Two chromed rods, 12.66 mm thick and 21.84 mm apart, slide at 500 mm/s through the front of an air cylinder. This part guides them, stops them turning together, and must lift out forwards for new seals. Measured from the aluminium head's front face, it enters a 42.86 mm bore with a counterbore 48.2 mm wide and 2.96 mm deep. A 16.75 mm air port enters the bore's side at 25.4 mm, and the piston's bumper must land on this part at that depth with 0.74 J, then press with up to 3.5 kN. In front, a 9.5 mm steel plate clamps it; the plate's opening is 43.4 mm round with flats 28.70 mm apart. A 2.62 mm O-ring seals it in the bore, and each rod has a seal-wiper: its cup, 2.5 mm in section, needs a groove 4.5 mm long, and its wiping lip, up to 1.2 mm thick, reaches 2.2 mm ahead of that groove. Range -23 to 74 °C; 1,200 a year.

One piece with both bores keeps the rods parallel, since both are bored and reamed in a single set-up. Close-grained cast iron with graphite runs well against chrome. It is turned from continuous-cast bar, then milled.

The bores are 12.71 mm, giving 0.046 mm of play, and guide over 27.5 mm between seal groove and tail. That lets the rods turn about 0.12° either way.

A 3 mm flange in the 2.96 mm counterbore stands 0.04 mm proud, so the plate clamps it. The nose has flats 28.58 mm apart, with 0.12 mm of play in the plate, which index the rods.

The body is 0.05 mm under the head's bore. At -23 °C the aluminium closes by about 0.024 mm, and the part still comes out. Its O-ring groove lies ahead of the port. From 16 mm back the outside drops to 38.1 mm, so air passes round it. Lead-ins at the tail's bores ease it over the rods.

The model, in build123d:

```python
"""Small rod bushing. The flange's front is at z = 0, 0.04 mm ahead of the head's front face; Z points forwards."""

from collections import namedtuple
from math import radians, tan
from types import SimpleNamespace
from build123d import *

Thread = namedtuple("Thread", "name d pitch drill")
UNF_10 = Thread("10-32", 0.19 * IN, IN / 32, 4.05)
UNF_1_4 = Thread("1/4-28", IN / 4, IN / 28, 5.5)
UNF_5_16 = Thread("5/16-24", 5 / 16 * IN, IN / 24, 6.9)
UNF_3_8 = Thread("3/8-24", 3 / 8 * IN, IN / 24, 8.5)
UNF_1_2 = Thread("1/2-20", IN / 2, IN / 20, 11.5)
PORT = Thread("3/8-18 NPSF", 16.75, IN / 18, 14.9)
EDGE = 0.3  # broken edges and hole mouths
LEAD_IN = 0.5
PILOT_ANGLE = 30
TAP_PAST = 1.6  # pitches of thread past a screw's tip, and of drilled hole past the thread
PASSAGE_D = 9.5
SPIGOT, SPIGOT_PLAY = 5.2, 0.08
SPIGOT_RIM = 5.0
END_GROOVE_DEPTH = 1.4
TIE_TIP = 1.6  # past the nut
MOUNT_AT = 17 / 16 * IN
MOUNT_SPAN = 2.625 * IN
BUMPER_T, BUMPER_TRAVEL = 5.0, 1.4  # their sheet, and how far they can give before the piston meets a spigot
RING_LIP = 1.2
BOSS_PLAY = 1.5  # on diameter: the piston's rear boss passes the lip, and lands on the ring
BUSH_PLAY = 0.05  # in the head's bore
BUSH_FLANGE, BUSH_FLANGE_T = 3 / 32 * IN, 3.0
BUSH_NIP = 0.04  # the flange stands so far above the head: the screws spring the retaining plate over it, and clamp it
ROD_MOUTH = 0.8  # radial lead-in of the rod bores at the tail
RETAINER_UNDER = 0.2  # the plate is so much smaller than the head, and clears the machine's bed
BUSH_GROOVE_AT = 7.5
BUSH_GROOVE_W = 3.6
BUSH_GROOVE_DEPTH = 2.05
NOSE_R = 5.0
WIPER_LIP, WIPER_MOUTH, WIPER_GROOVE_W = 1.5, 1.3, 4.5
FLAT_HEAD_ANGLE, FLAT_HEAD_SUNK = 82, 0.1  # ASME B18.3; the cone lies so far under the face, and the head's rim stands above it
ROD_SEAT = 5.0
PISTON_PLAY, PISTON_LAND = 0.5, 1.5  # in the tube, and ahead of the T-seal
T_GROOVE_W, T_GROOVE_DEPTH = 0.187 * IN, 0.121 * IN  # gland of a 1/8 in piston T-seal, as for AS568-224 and -234
BAND_T, BAND_PLAY, BAND_END_PLAY = IN / 16, 0.12, 0.2
MAGNET_T = 2.3
MAGNET_PLAY = 0.15
SLOT_W, SLOT_PAST = IN / 8, 3.0  # clamp slots, and how far they run past the rod
SLIT_W = 1.2
CLAMP_SUNK = 0.4
SMALL = SimpleNamespace(
    name="Small", lugs=True, place=(0, 0), roll=180, nuts_turned=(30, 0, 0, 30), payload_kg=5,
    bore=2 * IN, stroke=4.25 * IN, base_length=3.625 * IN,
    side=2.5 * IN, head_t=1.5 * IN, cap_t=1 * IN, retainer_t=3 / 8 * IN, head_port=1 * IN, cap_port=9 / 16 * IN,
    tie=UNF_5_16, tie_pitch=1.84 * IN, nut_af=IN / 2, nut_h=17 / 64 * IN,
    screw_head_d=15.5, screw_head_h=0.198 * IN, screw_key=3 / 16 * IN,
    tie_in=5 / 8 * IN, tie_hole_d=8.5, screw_l=7 / 8 * IN, screw_key_depth=3.4,
    stud=UNF_3_8, stud_l=11 / 16 * IN, air_bore=4, close=0.012, guide_over=0.01,
    rod_d=IN / 2, rod_pitch=0.86 * IN, bush_d=27 / 16 * IN,
    bush_flats=1.125 * IN, bush_tail_d=1.5 * IN, wiper_h=2.5, band_w=IN / 4,
    end_ring=("032", 1.864 * IN), bush_ring=("128", 1.487 * IN),  # AS568 dash number and bore
    plate_side=2 * IN, plate_t=1 * IN, plate_at=7 / 8 * IN,
    corner=UNF_1_4, corner_pitch=1.43 * IN, centre=UNF_5_16, centre_pitch=1.19 * IN,
    centre_depth=8.0,  # blind from each face, to clear the clamp screw
    clamp=UNF_10, clamp_at=10.6, clamp_side=-1, clamp_head_d=5 / 16 * IN, clamp_cbore_d=8.4, clamp_key=5 / 32 * IN,
    clamp_l=1.75 * IN, clamp_thread_l=7 / 8 * IN, clamp_hole_d=5.1)
LARGE = SimpleNamespace(
    name="Large", lugs=False, place=(162, 138), roll=90, nuts_turned=(0, 0, 0, 0), payload_kg=12,
    bore=3.25 * IN, stroke=4 * IN, base_length=4.25 * IN,
    side=3.75 * IN, head_t=1.75 * IN, cap_t=1.25 * IN, retainer_t=5 / 8 * IN, head_port=19 / 16 * IN, cap_port=0.75 * IN,
    tie=UNF_3_8, tie_pitch=2.76 * IN,
    screw_head_d=18.5, screw_head_h=0.234 * IN, screw_key=7 / 32 * IN,
    tie_in=0.75 * IN, tie_hole_d=10.1, nut_af=9 / 16 * IN, nut_h=21 / 64 * IN, screw_l=1.25 * IN, screw_key_depth=4.0,
    stud=UNF_1_2, stud_l=7 / 8 * IN, air_bore=6, close=0.014, guide_over=0.02,
    rod_d=0.75 * IN, rod_pitch=1.25 * IN,
    bush_d=2.5 * IN, bush_flats=1.625 * IN, bush_tail_d=2.25 * IN, wiper_h=3.2, band_w=3 / 8 * IN,
    end_ring=("041", 2.989 * IN), bush_ring=("141", 2.3 * IN),  # AS568 dash number and bore
    plate_side=3.25 * IN, plate_t=1.25 * IN, plate_at=1.125 * IN,
    corner=UNF_3_8, corner_pitch=1.82 * IN, centre=UNF_1_2, centre_pitch=1.96 * IN,
    centre_depth=None,  # tapped through
    clamp=UNF_1_4, clamp_at=35.4, clamp_side=1, clamp_head_d=3 / 8 * IN, clamp_cbore_d=10.0, clamp_key=3 / 16 * IN,
    clamp_l=2.5 * IN, clamp_thread_l=1 * IN, clamp_hole_d=6.6)
PISTON_STOP = SPIGOT + BUMPER_TRAVEL  # from either end of the tube to the piston, when its bumper touches
for c in (SMALL, LARGE):  # sizes that follow from those above
    c.tube_l = c.base_length + c.stroke - c.head_t - c.cap_t
    c.spigot_d = c.bore - SPIGOT_PLAY
    c.recess_d = c.spigot_d - 2 * SPIGOT_RIM
    c.lip_d = c.recess_d - 2 * RING_LIP
    c.boss_d = c.lip_d - BOSS_PLAY
    c.end_root_d = c.bore - 2 * END_GROOVE_DEPTH
    c.cap_mount_at = MOUNT_AT + MOUNT_SPAN + c.stroke - c.head_t - c.tube_l
    c.retainer_side = c.side - RETAINER_UNDER
    c.screw_rim = c.screw_head_h - (c.screw_head_d - c.tie.d) / 2 / tan(radians(FLAT_HEAD_ANGLE / 2))
    c.screw_top = c.retainer_t - FLAT_HEAD_SUNK + c.screw_rim
    c.screw_in = c.screw_l - c.screw_top
    c.countersink_d = c.screw_head_d + 2 * FLAT_HEAD_SUNK * tan(radians(FLAT_HEAD_ANGLE / 2))
    c.tie_d = round(c.tie.d - 0.65 * c.tie.pitch, 2)  # the shank is the blank that the threads are rolled on
    c.tie_l = c.tie_in + c.tube_l + c.cap_t + c.nut_h + TIE_TIP
    c.tie_thread_l = c.tie_in + 3 * c.tie.pitch
    c.pocket_depth = c.cap_port + PASSAGE_D / 2 + 1
    c.flange_d = c.bush_d + 2 * BUSH_FLANGE
    c.bush_root_d = c.bush_d - 2 * BUSH_GROOVE_DEPTH
    c.guide_d = c.rod_d + c.guide_over
    c.bush_body_l = c.head_port - PORT.d / 2 - 1
    c.piston_d = c.bore - PISTON_PLAY
    c.piston_t = c.tube_l - c.stroke - 2 * PISTON_STOP  # at the rim
    c.hub_l = PISTON_STOP + c.head_t + BUSH_NIP - c.head_port - BUMPER_T  # so that its bumper meets the bushing's tail
    c.piston_l = c.piston_t + c.hub_l
    c.hub_d = c.bush_tail_d
    c.t_root_d = c.bore - 2 * T_GROOVE_DEPTH
    c.t_at = c.piston_t - PISTON_LAND - T_GROOVE_W / 2
    c.band_root_d = c.bore - BAND_PLAY - 2 * BAND_T
    c.band_groove_w = c.band_w + BAND_END_PLAY
    c.band_at = (c.t_at - T_GROOVE_W / 2) / 2
    c.magnet_root_d = c.band_root_d - 2 * (MAGNET_T + MAGNET_PLAY)
    c.stud_depth = ROD_SEAT + c.stud_l + TAP_PAST * c.stud.pitch
    c.relief_d = c.stud.d - 1.4 * c.stud.pitch
    c.rod_l = c.plate_at + c.plate_t + c.head_t + PISTON_STOP + c.stroke - c.hub_l + ROD_SEAT  # shoulder to tool face
    c.slot_end = c.rod_d / 2 + SLOT_PAST
    c.slit_at = c.slot_end - SLIT_W / 2
    c.clamp_seat = c.plate_side / 2 - c.clamp.d - CLAMP_SUNK
    c.jaw_at = (c.rod_pitch + SLOT_W) / 2
BELOW = (Align.CENTER, Align.CENTER, Align.MAX)


def rod_centres(c):
    return [(0, c.rod_pitch / 2), (0, -c.rod_pitch / 2)]


def front(z):
    """The work plane of a face that looks toward the tool."""
    return Plane.XY.offset(z)


def rear(z):
    """The work plane of a face that looks away from the tool."""
    return Plane((0, 0, z), x_dir=(1, 0, 0), z_dir=(0, 0, -1))


def lead(radial, angle=PILOT_ANGLE):
    """Length of a lead-in."""
    return radial / tan(radians(angle))


def half_section(*corners):
    """A section to revolve about Z, through (radius, z) corners."""
    with BuildSketch(Plane.XZ) as section:
        Polygon(*corners, align=None)
    return section.sketch


def plain_hole(d, depth, mouth=0.0, mouth_depth=None):
    """A flat-bottomed hole at the current locations, with a chamfered mouth."""
    Cylinder(d / 2, depth, align=BELOW, mode=Mode.SUBTRACT)
    if mouth:
        Cone(d / 2, d / 2 + mouth, mouth_depth or mouth, align=BELOW, mode=Mode.SUBTRACT)


def nose_outline(d, flats):
    """The bushing's key: a circle between two flats."""
    with BuildSketch() as outline:
        Circle(d / 2)
        Rectangle(flats, 2 * d, mode=Mode.INTERSECT)
        fillet(outline.vertices(), NOSE_R)
    return outline.sketch


def bushing_section(c):
    """The turned outline as (radius, z), from the flange's front to the tail"""
    r, flange, tail = (c.bush_d - BUSH_PLAY) / 2, c.flange_d / 2, c.bush_tail_d / 2
    return [(flange, 0), (flange, -BUSH_FLANGE_T), (r, -BUSH_FLANGE_T),
            (r, lead(LEAD_IN) - c.bush_body_l), (r - LEAD_IN, -c.bush_body_l), (tail, -c.bush_body_l),
            (tail, LEAD_IN - c.head_port), (tail - LEAD_IN, -c.head_port)]


c = SMALL

with BuildPart() as part:
    revolve(half_section((0, 0), *bushing_section(c), (0, -c.head_port)), Axis.Z)
    with BuildSketch(front(-BUSH_GROOVE_AT)):
        Circle(c.flange_d / 2)
        Circle(c.bush_root_d / 2, mode=Mode.SUBTRACT)
    extrude(amount=-BUSH_GROOVE_W, mode=Mode.SUBTRACT)
    extrude(nose_outline(c.bush_d, c.bush_flats), amount=c.retainer_t)
    chamfer(part.edges().group_by(Axis.Z)[-1], EDGE)
    with Locations(front(c.retainer_t)), Locations(*rod_centres(c)):
        plain_hole(c.rod_d + 2 * WIPER_MOUTH, WIPER_LIP, LEAD_IN)
        with Locations((0, 0, -WIPER_LIP)):
            plain_hole(c.rod_d + 2 * c.wiper_h, WIPER_GROOVE_W)
    with Locations(rear(-c.head_port)), Locations(*rod_centres(c)):
        plain_hole(c.guide_d, c.head_port + c.retainer_t, ROD_MOUTH, lead(ROD_MOUTH))

result = part.part
```
